A small servo carries its marking on a sloping face of its black plastic top cover.

- The face has a flat recess, 6.6 x 11.0 mm, with 0.5 mm corner radii and 0.21 mm deep.
- The label goes on by hand, once the servo is closed.
- It must lie below the surrounding surface, so that fingers and packaging do not catch its edge.
- It has to stay on through handling, damp room air and traces of gear grease.
- 200,000 a year, for a cheap product.

Polyester film with its own adhesive suits this place: it stands up to damp and grease where paper would soften, and needs no glue at the bench.

I cut it to 6.2 x 10.6 mm, which leaves 0.2 mm all round in the recess. That is enough to place it by hand without an edge riding up the recess's wall. The corners repeat the 0.5 mm radius, since a sharp corner is the first to lift.

The film is 0.1 mm thick, so its face stays 0.11 mm below the cover's surface, out of reach of rubbing. A steel-rule die cuts this plain outline from strip in one stroke.

The model, in CadQuery:

```python
"""Label."""

import cadquery as cq

LABEL_LENGTH = 6.2
LABEL_WIDTH = 10.6
LABEL_T = 0.1
LABEL_R = 0.5

result = (
    cq.Workplane("XY")
    .rect(LABEL_LENGTH, LABEL_WIDTH)
    .extrude(LABEL_T)
    .edges("|Z")
    .fillet(LABEL_R)
)
```
